- Two of these, one above the other, hold each live pole of a 15 kV circuit breaker off an earthed steel wall.
- From the wall's face to the pole's metal support: 194 mm.
- At each end two M10 bolts stand side by side, 40 mm apart. They reach in by 24 mm from the wall and 26 mm from the support.
- The support's face is 104 mm wide and at least 89 mm high.
- Withstands 36 kV for a minute and a 95 kV impulse, in still indoor air.
- Closed, the drive rod presses the lower one with an estimated 2.6 kN.
- Fault of 37 kA (96 kA peak), phases 254 mm apart: 7.3 kN/m over 0.33 m of pole is 2.4 kN sideways. Each standoff takes 1.2 kN, acting 294 mm from the wall.
- 900 a year.

This part is both insulator and bracket, so it is a solid column of epoxy, 86 mm across and 194 mm long. It is cast under vacuum, because bubbles would start discharges inside. Four brass inserts, each 39 mm long, are cast in for the bolts.

The ends of facing inserts are 116 mm apart in the resin, so a 95 kV impulse gives 0.8 kV/mm. Along the outside, dust and damp matter more than the straight distance. Four grooves, 10 mm deep, lengthen that path from 194 to about 240 mm. Their sides slope and their corners are rounded, so the resin fills them and the mould comes away.

The grooves stay between the inserts, where they don't thin the resin round them. They leave a core of 66 mm. In a fault the groove nearest the wall is bent by 1.2 kN x 241 mm = 290 N·m, which is 10 N/mm².

CAD program (FreeCAD, mm):

```python
"""Standoff."""

import math
import FreeCAD as App
import Part
from FreeCAD import Vector


def both(half, middle=0):
    return (middle - half, middle + half)


FLANGE_H = 39
INSERT_D = 15
WALL_Y = (190, 196)  # the housing's back
STANDOFF_D = 86
STANDOFF_BOLT_X = 20
SUPPORT_Y = (390, 625)


def outline(corners):
    """A polygon; a third number on a corner is its radius."""
    points = [Vector(c[0], 0, c[1]) for c in corners]
    ends, arcs = [], []
    for i, corner in enumerate(corners):
        p = points[i]
        if len(corner) < 3:
            ends.append((p, p))
            continue
        radius = corner[2]
        back = (points[i - 1] - p).normalize()
        ahead = (points[(i + 1) % len(points)] - p).normalize()
        half = back.getAngle(ahead) / 2
        reach = radius / math.tan(half)
        start, end = p + back * reach, p + ahead * reach
        middle = p + (back + ahead).normalize() * (radius / math.sin(half) - radius)
        ends.append((start, end))
        arcs.append((i, Part.Arc(start, middle, end).toShape()))
    arcs = dict(arcs)
    edges = []
    for i in range(len(ends)):
        if i in arcs:
            edges.append(arcs[i])
        edges.append(Part.LineSegment(ends[i][1], ends[(i + 1) % len(ends)][0]).toShape())
    return Part.Face(Part.Wire(edges))


def turned(profile):
    """Revolves a half section (radius, z) about z."""
    return outline(profile).revolve(Vector(0, 0, 0), Vector(0, 0, 1), 360)


def insert_side():
    r = INSERT_D / 2
    return [(r, 0), (r, 14), (r - 1, 15), (r - 1, FLANGE_H - 15), (r, FLANGE_H - 14), (r, FLANGE_H)]


def insert_room():
    return turned([(0, 0), *insert_side(), (0, FLANGE_H)])


length, r, room = SUPPORT_Y[0] - WALL_Y[1], STANDOFF_D / 2, insert_room()
waists = [p for k in range(4) for z in [length / 2 + 26 * (k - 1.5)] for p in ((r, z - 9, 2), (r - 10, z - 5, 3), (r - 10, z + 5, 3), (r, z + 9, 2))]
piece = turned([(0, 0), (r, 0, 2), *waists, (r, length, 2), (0, length)])
for x in both(STANDOFF_BOLT_X):
    for z in (0, length - FLANGE_H):
        piece = piece.cut(room.translated(Vector(x, 0, z)))

result = piece
Part.show(result)
```
